The drum of a wine press turns at 1 rpm and carries a curved juice collector in front of one dished head. Two stays hold the collector. This part joins a stay to the head.

- Head: 5 mm stainless 304 with up to 1.5 bar inside. The joint lies on its knuckle, of 205 mm outside radius, which runs from 0 to 64° off the drum's radius. Round the drum, the surface there curves at about 1,340 mm.
- Stay: 10 mm round rod of 304. It meets the knuckle squarely at 45°.
- Load: the collector weighs about 34 kg when full of juice, shared by two stays and nine rubber sleeves. Its direction changes as the drum turns.
- Free room: 60 mm to either side of the stay, round the drum.
- Fruit acid, hot caustic wash and daily hosing.
- 40 a year.

A 10 mm rod welded straight to the head would put its load into a ring of weld 31 mm long, on a 5 mm wall that already carries pressure. The pad spreads that load over a seam of 2 × (70 + 30) = 200 mm.

It is 3 mm stainless 304, like the head and the stay, so all three weld together and stand the same washing. The blank is laser cut, rolled and tumbled.

The 70 mm side follows the knuckle. It covers about 20°, from 35 to 55°, so the whole pad lies on the one radius of 205 mm. Across its 30 mm width the head falls away by only 15² / (2 × 1,340) = 0.08 mm, so rolling in one direction is enough and no pressing tool is needed.

CAD program (build123d, mm):

```python
"""Stay pad. The origin is the centre of the knuckle's curve, not the drum's axis; x runs round the drum, and z points out along the stay."""

from math import cos, degrees, radians, sin
from build123d import *

WALL = 5
KNUCKLE_R = 200
STAY_PAD_L, STAY_PAD_W, STAY_PAD_T = 70, 30, 3


def polar(r, angle):
    return r * cos(radians(angle)), r * sin(radians(angle))


def round_drum(r, angle):
    """(y, z) from the centre of the knuckle's curve."""
    return polar(r, 90 + angle)


def drum_sector(radii, angles, x):
    """Sketch of part of a ring about the centre of the knuckle's curve."""
    with BuildSketch(Plane.YZ.offset(x)) as sketch:
        with BuildLine():
            for r in radii:
                CenterArc((0, 0), r, 90 + angles[0], angles[1] - angles[0])
            for angle in angles:
                Line(*(round_drum(r, angle) for r in radii))
        make_face()
    return sketch.sketch


r = KNUCKLE_R + WALL
half = degrees(STAY_PAD_L / 2 / r)
with BuildPart() as part:
    extrude(drum_sector((r, r + STAY_PAD_T), (-half, half), 0), STAY_PAD_W / 2, both=True)

result = part.part
```
